A nutrunner hangs from its mounting plate on a hollow tube. This part locks plate and tube together and also centres the tool in the fixture.

Take the plate's front face as datum. The tube ends 5 mm ahead of it with an M32 x 1 outside thread, and a lip seal lies flush in its mouth. Round the tube, the plate's hole is 36 mm wide, with twelve rounded teeth that reach in to 32.4 mm. A 20 mm shaft turns in the middle at 222 rpm. The fixture has a 38 H7 bore, 9 mm deep, on the same axis.

The part must pull the plate back against a collar on the tube. The tool weighs 9.5 kg and its weight acts about 185 mm behind the face, so expect 17 N m of bending when it lies horizontal. Torque passes elsewhere. It has to come off for service with a hand tool. Oil mist is present. We build 200 a year.

Nut and pilot can be one turned ring, so the locating diameter and the thread come from the same bar of C45. It is blackened against rust, and the oil mist helps to keep that finish oiled.

- **Outside:** 37.97 mm, which slides into the 38 H7 bore, with a 0.5 mm lead-in. At 7.5 mm long it stays clear of the bore's 9 mm floor. Its rear face bears on the plate's twelve teeth and on a rim 0.5 mm wide round the hole.
- **Thread:** M32 x 1 for 4.5 mm. Bending of 17 N m over the thread's 16 mm radius is about 1.1 kN, which is light for this thread. Nothing in the ring's shape keeps it from working loose, so the thread takes low-strength thread locker, which a hook spanner can still break. Both threads are cleaned of oil first, as the ring's black finish holds some. The locker goes on the tube's thread, so that the ring pushes any surplus back, away from the lip seal.
- **Front web:** a 1.5 mm relief follows the thread, then a 1.5 mm web. It stands 1 mm ahead of the tube's end and shields the seal. Its 20.6 mm hole clears the shaft by 0.3 mm all round.
- **Slots:** four round slots, 4 mm wide and 1.7 mm deep, take a hook spanner. They stop 4 mm from the rear face, so the front of the pilot stays a full circle. They leave 1.3 mm of wall outside the thread.

The model, in CadQuery:

```python
"""Pilot cap."""

import cadquery as cq

RUN = 0.03  # running and locating clearance, off the shaft
EDGE = 0.3
LEAD_IN = 0.5

HK2016 = (20, 26, 16)
SHAFT_D = HK2016[0]
NUT_THREAD = 32  # M32 x 1, fitted with low-strength thread locker
NUT_D = 38
RELIEF_L = 1.5
PILOT_L, PILOT_SLOT, PILOT_SLOT_L = 7.5, (4, 1.7), 4  # four slots at the rear edge take a hook spanner
PILOT_OUT = (NUT_D - RUN, PILOT_L, LEAD_IN)  # enters the fixture's 38 H7 bore
PILOT_IN = [(NUT_THREAD, 4.5), (NUT_THREAD + 0.6, RELIEF_L), (SHAFT_D + 0.6, PILOT_L - 4.5 - RELIEF_L)]


def bore_section(steps):
    """The half section of the bore, with a chamfer on both edges of its last step."""
    (thread_d, thread_l), (relief_d, relief_l), (shaft_d, shaft_l) = steps
    shoulder = thread_l + relief_l
    front = shoulder + shaft_l
    return [
        (0, 0),
        (thread_d / 2, 0),
        (thread_d / 2, thread_l),
        (relief_d / 2, thread_l),
        (relief_d / 2, shoulder),
        (shaft_d / 2 + EDGE, shoulder),
        (shaft_d / 2, shoulder + EDGE),
        (shaft_d / 2, front - EDGE),
        (shaft_d / 2 + EDGE, front),
        (0, front),
    ]


outside_d, outside_l, lead = PILOT_OUT
bore = cq.Workplane("XZ").polyline(bore_section(PILOT_IN)).close().revolve(360, (0, 0, 0), (0, 1, 0))

# PILOT_SLOT: the slots' diameter and depth
slots = (
    cq.Workplane("XY")
    .polarArray(NUT_D / 2 - PILOT_SLOT[1] + PILOT_SLOT[0] / 2, 0, 360, 4)
    .circle(PILOT_SLOT[0] / 2)
    .extrude(PILOT_SLOT_L)
)

cap = (
    cq.Workplane("XY")
    .circle(outside_d / 2)
    .extrude(outside_l)
    .edges("%CIRCLE")
    .chamfer(lead)
    .cut(bore)
    .cut(slots)
)

result = cap
```
